- Dust cover over the lengthwise slot of an air cylinder's 220 mm barrel. A carriage runs along it, lifting it on the way.
- It lies in a recess 9.4 mm wide, held down by two magnet strips, each 1.5 mm wide and centred 3.85 mm off the middle.
- The carriage lifts it 3.7 mm, level for 22 mm each side of the carriage's centre. It must be flat again 52 mm from that centre.
- Each end is held 12.2 mm beyond the barrel, between a fixed stop and a level M4 screw 4 mm above the band. From 9 mm beyond the barrel it lies between two cheeks, 6 mm apart. The right-hand screw must also be able to tension it, with about 5 N.
- For fitting, the finished ends must pass through the carriage: 9.4 mm wide at band level, and above that a channel 6 mm wide, 5.5 mm high in all.
- Dust, chips, 5 to 50 °C; 1,500 a year.

The magnets need a magnetic strip, and every pass of the carriage bends it, so I use full-hard 301 spring steel.

At 0.15 mm thick, a 55 mm bend gives 193,000 × 0.15 / (2 × 55) = 263 MPa. Two such bends at 12° rise 3.7 mm within 29 mm, so the band is flat 51 mm from the carriage's centre. This hump is elastic and travels; the strip is made flat.

It is 9 mm wide, which leaves 0.2 mm a side in the recess and covers nearly the whole of both magnets.

The ends are folded up, to give the level screws a face to press on. Each fold is 5.4 mm wide and 5.2 mm high, so it passes the 6 × 5.5 mm way through the carriage. The strip is narrowed to the same width for 4 mm before the fold. The left fold lies against its stop. The right one stands 1.2 mm short, which is the travel for tensioning. It is drawn upright, as it stands under tension, but is made 8° past square, leaning toward the band's middle: 5 N at 4 mm height bends it back by 5 × 4² / (2 × 193,000 × 0.00152) = 0.136 rad, or 8°. The stress at its foot is then 5 × 4 / (5.4 × 0.15² / 6) = 990 MPa, about the yield strength of full-hard 301, so the screw must pull no harder. Laser cutting and two folds need no dedicated tool.

CAD program (CadQuery, mm):

```python
"""Outer band. Spring strip with folded ends; the carriage lifts it wherever it stands.

Drawn as fitted: x from the barrel's middle, z from the barrel's underside, the carriage's centre at x = TRAVEL.
"""

from math import copysign, cos, radians, sin
import cadquery as cq

LENGTH = 260
CAP = 20
BARREL = LENGTH - 2 * CAP
TRAVEL = 33.5
RECESS_Z = 42
COVER_W, COVER_T = 9, 0.15
LIFT, LIFT_FROM, LIFT_R, LIFT_ANGLE = 3.7, 22, 55, 12  # 260 MPa at each pass
TAB_W, TAB_H, TAB_R, TAB_NECK = 5.4, 5.2, 0.8, 4  # folded ends, small enough to pass through the carriage
TAKE_UP = 1.2
ANVIL_X = 12.2


def slope(radius, angle, rise):
    """Straight length between the two arcs of a band's ramp, and the ramp's run."""
    straight = (rise - 2 * radius * (1 - cos(radians(angle)))) / sin(radians(angle))
    return straight, 2 * radius * sin(radians(angle)) + straight * cos(radians(angle))


def ramp(x, z, radius, angle, rise, off=0):
    """Ends of the arcs on a band's way from one level to the next, rising for a positive angle; off: a parallel so far above it."""
    a = radians(angle)
    straight, run = slope(radius, abs(angle), rise)
    x1 = x + radius * sin(abs(a)) - off * sin(a)
    z1 = z + copysign(radius * (1 - cos(a)), a) + off * cos(a)
    return [
        (x, z + off),
        (x1, z1),
        (x1 + straight * cos(a), z1 + straight * sin(a)),
        (x + run, z + copysign(rise, a) + off),
    ]


def follow(way, points):
    """Draw a ramp through its four points, from either end."""
    start, arc_end, line_end, end = points
    return (
        way.lineTo(*start)
        .tangentArcPoint(arc_end, relative=False)
        .lineTo(*line_end)
        .tangentArcPoint(end, relative=False)
    )


LIFT_TO = LIFT_FROM + slope(LIFT_R, LIFT_ANGLE, LIFT)[1]
TABS_X = (-BARREL / 2 - ANVIL_X, BARREL / 2 + ANVIL_X - TAKE_UP)

left, right = TABS_X
r = TAB_R + COVER_T
top = RECESS_Z + TAB_H
rising = (TRAVEL - LIFT_TO, RECESS_Z, LIFT_R, LIFT_ANGLE, LIFT)
falling = (TRAVEL + LIFT_FROM, RECESS_Z + LIFT, LIFT_R, -LIFT_ANGLE, LIFT)

# underside, left to right
profile = (
    cq.Workplane("XZ")
    .moveTo(left, top)
    .lineTo(left, RECESS_Z + r)
    .tangentArcPoint((left + r, RECESS_Z), relative=False)
)
profile = follow(profile, ramp(*rising))
profile = follow(profile, ramp(*falling))
profile = (
    profile.lineTo(right - r, RECESS_Z)
    .tangentArcPoint((right, RECESS_Z + r), relative=False)
    .lineTo(right, top)
)

# upper side, right to left
profile = (
    profile.lineTo(right - COVER_T, top)
    .lineTo(right - COVER_T, RECESS_Z + r)
    .tangentArcPoint((right - r, RECESS_Z + COVER_T), relative=False)
)
profile = follow(profile, ramp(*falling, COVER_T)[::-1])
profile = follow(profile, ramp(*rising, COVER_T)[::-1])
profile = (
    profile.lineTo(left + r, RECESS_Z + COVER_T)
    .tangentArcPoint((left + COVER_T, RECESS_Z + r), relative=False)
    .lineTo(left + COVER_T, top)
    .close()
)

necks = (
    cq.Workplane("XY", origin=(0, 0, RECESS_Z))
    .pushPoints([(x, y) for x in TABS_X for y in (-COVER_W / 2, COVER_W / 2)])
    .box(2 * TAB_NECK, COVER_W - TAB_W, 2 * TAB_H + 1)
)

band = profile.extrude(COVER_W / 2, both=True).cut(necks)

result = band
```
